A small energy chain feeds the motor on the right arm of a tote robot's fork. Its bend travels with the arm's middle stage, close to a drive belt, and when the fork turns it could sway into that belt. Guide the bend. 300 a year.

Datum: the top face of a steel tab on the middle stage, at the centre of four M4 screws in a 26 mm square that already hold the belt's clamp. The tab is 40 long. The belt runs under it, 7.5 to each side of the datum. The chain is 14 mm square, on a mean radius of 41 about a point 6 behind, 21.5 outboard and 6 below the datum; the bend bulges rearward and its upper run goes forward.

An upright wall rises 36.5 outboard, with a 4 mm fold radius at its foot. The sideways push is under 2 N.

Since the bend and the tab move together, an eye fixed to the tab can hold the chain all the way along the stroke. The four clamp screws are there already, so the guide goes under their heads and needs no fixing of its own.

It is one piece of 2 mm S235, laser-cut, folded once and zinc plated. The flat foot is 39 x 50.5 and ends 32.5 outboard, just where the wall's fold radius begins. Behind it a flap, 22 wide, turns up at 45 degrees, so that it stands across the chain part way round the bend, 12.5 degrees off square; the eye's extra length allows for that.

The eye in the flap is 15.7 x 14.8 for the 14 mm chain. That leaves 0.4 mm a side across, against a gap of 7 mm between chain and belt. Two newtons need no strength, so 2 mm is chosen to stay flat under the screws.

The part in CadQuery (millimetres):

```python
"""Right chain guide."""

import math

import cadquery as cq

FORK_T = 8
OUT = 660
INNER_Y = 220
INNER_T = 5
REACH_Z = 40
REACH_BELT_Y = 205
REACH_BELT_W = 15
BELT_T = 1.5
REACH_PULLEY_D = 37
LINK_X = -223
LINK_W = 40
LINK_T = 4
REACH_BELT_TOP = REACH_Z + REACH_PULLEY_D / 2 + BELT_T
CLEAR = {3: 3.4, 4: 4.5, 5: 5.5, 6: 6.6, 8: 9, 10: 11, 12: 13.5}
REACH_CLAMP_HOLES = [(13, 13), (13, -13), (-13, 13), (-13, -13)]
CHAIN_W = 14
ARM_CHAIN_X = 205
ANCHOR_H = CHAIN_W / 2 + 2
ARM_CHAIN_Y, ARM_CHAIN_Z, CHAIN_GUIDE_T = INNER_Y + INNER_T + ANCHOR_H, 99, 2


def folded(fold, rise, t, r, y, length):
    """A sheet that rises at 45 degrees beyond the fold, with inside radius r; it runs from y toward -y."""
    inner = fold + t * math.tan(math.radians(22.5))
    lean = t / math.sqrt(2)
    return (
        cq.Workplane("XZ", origin=(0, y, 0))
        .polyline([(fold - rise, rise), (fold, 0), (0, 0), (0, t), (inner, t), (fold - rise + lean, rise + lean)])
        .close()
        .extrude(length)
        .edges(cq.selectors.NearestToPointSelector((fold, y - length / 2, 0)))
        .fillet(r + t)
        .edges(cq.selectors.NearestToPointSelector((inner, y - length / 2, t)))
        .fillet(r)
    )


def make_left_chain_guide():
    """The energy chain's bend travels with the middle arm; this eye keeps it off the belt while the fork slews."""
    r, y, fold, rise, rim = ARM_CHAIN[0], ARM_CHAIN_Y - REACH_BELT_Y - REACH_BELT_W / 2, -26, 24, CHAIN_W / 2 + 4
    bend_centre = (ARM_CHAIN_X - ARM_CHAIN[1] - LINK_AT, y, ARM_CHAIN_Z - r - REACH_BELT_TOP - LINK_T)
    plate = (
        cq.Workplane("XY")
        .box(LINK_W - 1, y + rim + 18, CHAIN_GUIDE_T, centered=False)
        .translate((1 - LINK_W / 2, -18, 0))
        .edges("|Z and <Y")
        .fillet(3)
        .edges("|Z and >X and >Y")
        .fillet(8)
    )
    eye = (
        cq.Workplane(cq.Plane(origin=bend_centre, xDir=(1, 0, -1), normal=(1, 0, 1)))
        .center((8.9 - 6.8) / 2 - r, 0)
        .rect(8.9 + 6.8, CHAIN_W + 0.8)
        .extrude(-20)
    )
    holes = cq.Workplane("XY").pushPoints(REACH_CLAMP_HOLES).circle(CLEAR[4] / 2).extrude(CHAIN_GUIDE_T)
    return plate.union(folded(fold, rise, CHAIN_GUIDE_T, 2, y + rim, 2 * rim)).cut(eye).cut(holes)


ARM_CHAIN = ((ARM_CHAIN_Z - FORK_T - ANCHOR_H) / 2, 104)
LINK_AT = LINK_X + OUT / 2

result = make_left_chain_guide().mirror("XZ")
```
